Driven by a 200-step motor, this part moves a nut over 41 mm to swing an optical arm; each step may move the nut 3 µm at most, against 126 N, and the load must not drive it back when the power is off. From the bearing housing's front face, with the motor to the rear, two clamped inner rings with a 4 mm bore and 5.6 mm outside fill −1.5 to 10 mm; a coupling with a 3 mm bore starts at 13 mm, with its set screw at 17; a 4 mm wide floating bearing, also of 4 mm bore, begins at −97.5 mm, with its inner ring bonded to the screw and its outer ring free to slide; and the nut, threaded to 6G, works between −61 and −3 mm. It runs at 115 K in vacuum, without oil, in 25 arms a year.

A lead of 0.5 mm gives 0.5/200 = 2.5 µm a step, so I cut an M6 × 0.5 thread. Its helix angle is only 1.6°, and it locks itself down to a friction of about 0.025.

The screw is turned from 304 against the tailstock, with a centre hole in each end, and is 117.5 mm long. In plain 90° cones, 0.8 mm deep, a 60° lathe centre would strike the bottom and find no seat. So these are 60° holes from a centre drill, 1.6 mm wide at the mouth and 1.8 mm deep, and its 0.8 mm pilot keeps the centre's point free. A 4.8 mm collar bears on the front inner ring and stays inside its 5.6 mm edge. Behind it come a 4 mm journal, an M4 thread for the nut that clamps the rings, and a 2.98 mm end with a flat for the coupling's set screw. At 0.07 N m that end sees under 20 MPa. The front journal is 3.98 mm, to leave room for the bond.

A 15 µm PTFE film replaces oil. It adds 0.06 mm to the pitch diameter, so the thread is cut to 6e, which with the nut's 6G leaves at least 0.07 mm for it; the journals stay bare.

The model, in CadQuery:

```python
"""Swing screw."""

import cadquery as cq

LEAD_IN = 0.3
FIT = 0.04  # half of this is taken off the front journal and the coupling end
SCREW_D, JOURNAL_D, COLLAR_D, COLLAR, SCREW_END_D, SCREW_FLAT, SCREW_FLAT_L, CENTRE_HOLE = 6, 4, 4.8, 1.5, 3, 0.3, 6, 1.6
PILOT_D, PILOT_L, PILOT_POINT = 0.8, 1.1, 0.24  # the centre drill's pilot; its length includes the point
SMALL_W = 4
SMALL_FLANGE = 1
SMALL_PROUD = 0.5
FLOAT = 0.5
LOCK_END = 12.5
SCREW_END = 20
NOSE_X = 36
BULKHEAD_X = 134


def turned(profile):
    """A body of revolution about z from its (diameter, z) corners."""
    return (
        cq.Workplane("XZ")
        .polyline([(d / 2, z) for d, z in profile])
        .close()
        .revolve(360, (0, 0), (0, 1))
    )


C, C2 = LEAD_IN, 2 * LEAD_IN
SHOULDER_Z = -SMALL_FLANGE - SMALL_PROUD
SCREW_TAIL = [(SCREW_D, SHOULDER_Z - COLLAR - 0.6), (COLLAR_D, SHOULDER_Z - COLLAR), (COLLAR_D, SHOULDER_Z), (JOURNAL_D, SHOULDER_Z), (JOURNAL_D, LOCK_END - 0.5),
              (SCREW_END_D - FIT / 2, LOCK_END), (SCREW_END_D - FIT / 2, SCREW_END - C), (SCREW_END_D - FIT / 2 - C2, SCREW_END)]


def screw_nose(face):
    """The journal in the floating bearing, whose seat begins at `face`."""
    d, end, shoulder = JOURNAL_D - FIT / 2, face + FLOAT, face + FLOAT + SMALL_W
    return [(d - C2, end), (d, end + C), (d, shoulder), (COLLAR_D, shoulder), (SCREW_D, shoulder + 0.6)]


def centre_hole(face, inward):
    """A 60 degree centre hole with its pilot, from the bottom to the mouth at `face`; `inward` is 1 or -1."""
    cone = (CENTRE_HOLE - PILOT_D) / 2 * 3 ** 0.5
    return [(0, face + inward * (cone + PILOT_L)), (PILOT_D, face + inward * (cone + PILOT_L - PILOT_POINT)), (PILOT_D, face + inward * cone), (CENTRE_HOLE, face)]


SWING_NOSE = screw_nose(NOSE_X - BULKHEAD_X)
profile = SWING_NOSE + SCREW_TAIL

screw = turned(centre_hole(profile[0][1], 1) + profile + centre_hole(SCREW_END, -1)[::-1])
flat = (
    cq.Workplane("XY", origin=(-SCREW_END_D, 0, SCREW_END - SCREW_FLAT_L))
    .box(SCREW_END_D / 2 + SCREW_FLAT, 2 * SCREW_END_D, SCREW_FLAT_L, centered=(False, True, False))
)

result = screw.cut(flat)
```
